The lift ram of a pallet truck stands on a single pin. This piece connects the ram's base to that pin.

- Pin: 20 mm diameter, running in a dry bronze bush 23 mm outside and 25 mm long.
- It stands between two chassis lugs, 27 mm apart inside.
- Ram base: round, 60 mm diameter, steel, its flat underside 30 mm above the pin's axis.
- A chassis wall stands 33 mm from the pin's axis.
- Thrust: 31 kN, always downward. The ram tips by little more than 1° as it extends.
- Quantity: 40 a year.

The thrust only ever presses, so the eye needs bearing area and a broad seat more than a thick ring. A 25 mm plate of S355 supports the full length of the bush, which then carries 31,000/(20 × 25) = 62 MPa, and leaves 1 mm to each lug.

Its outline is a half circle of 21 mm radius with straight sides up to a flat top, 42 mm wide, that meets the ram's base. Above the hole the plate carries 31,000/(42 × 25) = 30 MPa. The radius leaves 9.5 mm of steel round the bush and 12 mm to the chassis wall, plenty for 1° of tilt.

The laser cuts the outline; only the bush's seat is drilled and reamed. The eye is then welded all round under the base. Turning eye and base from one bar would waste far more steel.

CAD program (CadQuery, mm):

```python
"""Ram eye."""

import cadquery as cq

LINK_T = 25


def make_ram_eye():
    return (
        cq.Workplane("XZ")
        .moveTo(-21, 0)
        .threePointArc((0, -21), (21, 0))
        .lineTo(21, 30)
        .lineTo(-21, 30)
        .close()
        .moveTo(0, 0)
        .circle(23 / 2)
        .extrude(LINK_T / 2, both=True)
    )


result = make_ram_eye()
```
